With no plug in it, the socket of our outdoor charger is closed by a hinged lid. This seal sits on the lid's inside and presses on the rim of the socket's mouth, to keep out rain to IP54.

Datum: the socket's axis, y toward the hinge. The rim is a circle of 28.4 mm outer radius with a flat at y 21.4, and its top is about 1.2 mm wide, with a 1.2 mm × 45° chamfer inside it that leads into the mouth. With the lid shut, the lid's flat inner face is 3.5 mm above it. The contact tubes inside end 8 mm below the rim.

The hinge is at y 41. Two magnets at y −38 hold the lid with 10 N; the seal may use up no more than half of that. On the lid, a magnet cup begins at y −31 and hinge parts at y 30.5.

It is opened daily, in heat and frost. We need 20,000 a year.

The magnets have only 10 N, so the foam must be very soft: closed-cell EPDM rated at most 15 kPa at 25% squeeze. The rim's top is about 171 mm long and squeezes it by 30%, at about 15 × 30 / 25 = 18 kPa, which gives 171 × 1.2 mm × 0.018 N/mm² = 3.7 N. The chamfer, about 164 mm long, squeezes it by 18% on average, at about 11 kPa, and adds 164 × 1.2 mm × 0.011 N/mm² = 2.2 N. Together that is 6 N. It acts near the axis, 41 mm from the hinge, and the magnets at 79 mm, so it costs them 6 × 41 / 79 = about 3 N. A 35 kPa foam would cost them 7 N, more than the half allowed. Foam dragged down beside the rim adds to these figures, so the lid's pull is to be measured on the first samples.

At 5 mm thick, the foam is pressed by 1.5 mm, or 30%. Such a deep squeeze takes up play in the hinge and a slightly warped lid.

The shape follows the rim, 30 mm in radius with a flat at y 23. It overlaps the rim by 1.6 mm all round and clears the magnet cup by about 1 mm.

It is a full disc, not a ring. The tubes end well below it, so nothing needs a hole, and the whole face is there for the adhesive. A steel-rule die cuts it from sheet.

The model, in FreeCAD:

```python
"""Lid seal."""

import FreeCAD as App
import Part
from FreeCAD import Vector

SKIN = 2.5
LID_SEAL_T = 5
MOUTH_R = 26.05
MOUTH_FLAT = 19.05


def flatted(r, flat, z, height, grow=0):
    """A disc with a flat on top."""
    disc = Part.makeCylinder(r + grow, height, Vector(0, 0, z))
    above = Part.makeBox(3 * r, r, height + 2, Vector(-1.5 * r, flat + grow, z - 1))
    return disc.cut(above)


seal = flatted(MOUTH_R, MOUTH_FLAT, 0, LID_SEAL_T, SKIN + 1.5)

result = seal
Part.show(result)
```
